In a fused switch, a blown fuse lifts a lower lever, and that lift has to reach a trip rocker 307 mm higher up. I'm after the piece between them. The lower pivot is the datum.

Both pivots are shoulder screws, 6 mm in diameter with 6 mm under the head, and stand on flat faces in one plane. The link must swing freely on them. It also carries a hand knob for tripping by hand, with an 8 mm spigot, 212 mm up.

The fuse pushes the link upward with about 380 N, and the travel stays under 8 mm. It sits untouched for years in a dry cabinet and then has to work first time. We need 300 a year.

The link is pushed, not pulled, so buckling is the first check. A flat strip of S235, 20 x 5 mm and 307 mm between pivots, buckles at about 4.6 kN, twelve times the load.

Thickness comes from the screws: 5 mm under a 6 mm shoulder leaves 1 mm of side play, so the screws can be tightened fully and the link still hangs free. The pivot holes are 6.3 mm, loose enough not to seize after years at rest.

The outline and all three holes are laser-cut in one go, with ends rounded about the pivots. The knob's hole is 8.2 mm. The knob is welded in there, and the two are zinc-plated together, so no bare weld is left to rust.

CAD program (FreeCAD, mm):

```python
"""Trip link, upright along z. The lower pivot, the datum, is at x = 0, z = -232, and the strip lies between y = 29 and y = 34."""

import FreeCAD as App
import Part
from FreeCAD import Vector

SMALL_PIVOT_HOLE = 6.3
MECHANISM_Y = 40
END_PLAY = 0.5
LEVER_T = 5
KNOB_SPIGOT = 8
ROCKER_Z = 75
TRIP_SHAFT_AT = (228, -232)
TRIP_KNOB_Z = -20

LEVER_YS = (MECHANISM_Y - END_PLAY - LEVER_T, MECHANISM_Y - END_PLAY)
TRIP_LINK_YS = [y - LEVER_T - END_PLAY for y in LEVER_YS]

low, high = TRIP_SHAFT_AT[1], ROCKER_Z
start, end = TRIP_LINK_YS
r = 20 / 2
outline = Part.Wire([
    Part.Arc(Vector(r, start, high), Vector(0, start, high + r), Vector(-r, start, high)).toShape(),
    Part.LineSegment(Vector(-r, start, high), Vector(-r, start, low)).toShape(),
    Part.Arc(Vector(-r, start, low), Vector(0, start, low - r), Vector(r, start, low)).toShape(),
    Part.LineSegment(Vector(r, start, low), Vector(r, start, high)).toShape(),
])
strip = Part.Face(outline).extrude(Vector(0, end - start, 0))

for d, z in [(SMALL_PIVOT_HOLE, low), (SMALL_PIVOT_HOLE, high), (KNOB_SPIGOT + 0.2, TRIP_KNOB_Z)]:
    strip = strip.cut(Part.makeCylinder(d / 2, end - start + 2, Vector(0, start - 1, z), Vector(0, 1, 0)))

result = strip
Part.show(result)
```
